A transfer coil of 940 turns of 0.18 mm enamelled wire is wound on this former, which also guides the steel plunger that slides 10 mm through it at each throw. The plunger is 8 mm wide and 6 to 6.3 mm thick; around the former, centred on the plunger, a steel yoke leaves a window 16.2 mm wide and 19.7 mm long, and in the third direction the case walls stand 7.15 mm from the centre on both sides, with 0.2 mm of insulating tape to fit in all round. Two such coils, each fed by its own 220 V source, share the one plunger, so the winding must be insulated from it, and the product's volume calls for 200,000 formers a year.

Winding space, plunger guidance and insulation all compete for the yoke's window, so the walls are thin. Glass-filled PBT fills thin walls, insulates, and stays stiff under the pressure of the winding.

The tube is 10 x 8.3 mm outside, with walls of about 0.8 mm between the live winding and the shared plunger. The bore is narrowest in the middle, 8.26 x 6.56 mm, and opens by 0.5° toward both ends, because two mould slides meet there. Even the thickest plunger keeps 0.13 mm on each side.

Between 0.8 mm flanges there is a space 17.5 mm long and 2.6 mm deep. The wire's copper takes 940 x 0.0254 = 24 of those 45 mm², which leaves room for enamel and uneven layers.

The flanges measure 15.2 x 13.5 mm. With the tape on, that leaves 0.3 mm to the yoke and 0.2 mm to the case walls. Overall length is 19.1 mm.

The part in OpenSCAD (millimetres):

```openscad
/* Bobbin. */

$fn = 96;

DRAFT = 0.5;
CORE_W = 8;
CORE_T = 6;
COIL_L = 17.5;
COIL_BUILD = 2.4;
BOBBIN_T = 0.8;
BOBBIN_L = COIL_L + 2 * BOBBIN_T;
BORE_PLAY = 0.4;
STACK_PLAY = 0.3;  // a stack of laminations may be so much thicker than its sheets
FLANGE = COIL_BUILD + 0.2;

// The section of the bobbin's tube, grown by a build.
module coil_section(build) {
    offset(r = BOBBIN_T + build)
        square([CORE_W + BORE_PLAY, CORE_T + STACK_PLAY + BORE_PLAY], center = true);
}

// Half of the bore, widening by the draft from the middle to beyond the end.
module bobbin_bore() {
    u = (CORE_W + BORE_PLAY) / 2 - 0.07;
    v = (CORE_T + STACK_PLAY + BORE_PLAY) / 2 - 0.07;
    grow = BOBBIN_L * tan(DRAFT);
    linear_extrude(height = BOBBIN_L, scale = [(u + grow) / u, (v + grow) / v])
        square([2 * u, 2 * v], center = true);
}

difference() {
    union() {
        // The tube ends inside the flanges.
        linear_extrude(height = COIL_L + BOBBIN_T, center = true)
            coil_section(0);
        for (z = [COIL_L / 2, -BOBBIN_L / 2])
            translate([0, 0, z])
                linear_extrude(height = BOBBIN_T)
                    coil_section(FLANGE);
    }
    union() {
        bobbin_bore();
        mirror([0, 0, 1]) bobbin_bore();
    }
}
```
